A ball screw turns in two bearings, 12 × 32 × 10 mm, stacked in an aluminium cap. Something must clamp their outer rings against the cap's floor, and that is your part.

Above the top bearing, the cap has an M34 × 1 internal thread. It begins 1.5 mm above the bearing's upper face, after a run-out groove, and goes on to the cap's end. The cap will be cut to your part's length, which may be up to 10 mm. A flat rubber buffer with a 26 mm bore is then glued over both, so nothing may stand proud.

The outer ring's face runs from 26 to 32 mm in diameter. What lies inside 26 mm must not be touched, and the 16 mm screw passes through the middle.

When the leg pulls, the bearings press on your part with up to 7,160 N. It is tightened from above and must never loosen. 300 a year, in a dry, closed cylinder.

A threaded ring does it: M34 × 1, 8 mm long, in C45. Chamfers of 1 mm leave about 6 mm of full thread, of which 5.5 mm engage above the cap's run-out groove. With half of that as shear area, the stress is 7,160 / (π × 34 × 2.75) ≈ 24 MPa, low even for the cap's aluminium.

The lower chamfer also brings the bearing face down to 32 mm, the size of the outer ring. The bore is 26 mm, so the ring presses on the outer race only and stays clear of all that turns.

A slot 4 mm wide and 2 mm deep across the top takes a face spanner, and leaves the top flush for the buffer. Threadlocker holds the ring once it is tight.

It is turned from thick tube. The thread is cut from the bearing face in the same chucking, which keeps that face square to it, so the bearings are clamped evenly. Then it is parted off, slotted and blackened.

CAD program (CadQuery, mm):

```python
"""Bearing gland. M34 x 1 ring that clamps the outer rings"""

import cadquery as cq

REAR_HOLE = 26
GLAND_D, GLAND_PITCH, GLAND_L, GLAND_SLOT = 34, 1, 8, (4, 2)

slot_width, slot_depth = GLAND_SLOT

gland = (
    cq.Workplane("XY")
    .circle(GLAND_D / 2)
    .extrude(GLAND_L)
    .edges("%CIRCLE")
    .chamfer(GLAND_PITCH)
    .faces(">Z")
    .workplane(origin=(0, 0, GLAND_L))
    .hole(REAR_HOLE)
)

# for the face spanner
gland = (
    gland.faces(">Z")
    .workplane(origin=(0, 0, GLAND_L))
    .rect(2 * GLAND_D, slot_width)
    .cutBlind(-slot_depth)
)

result = gland
```
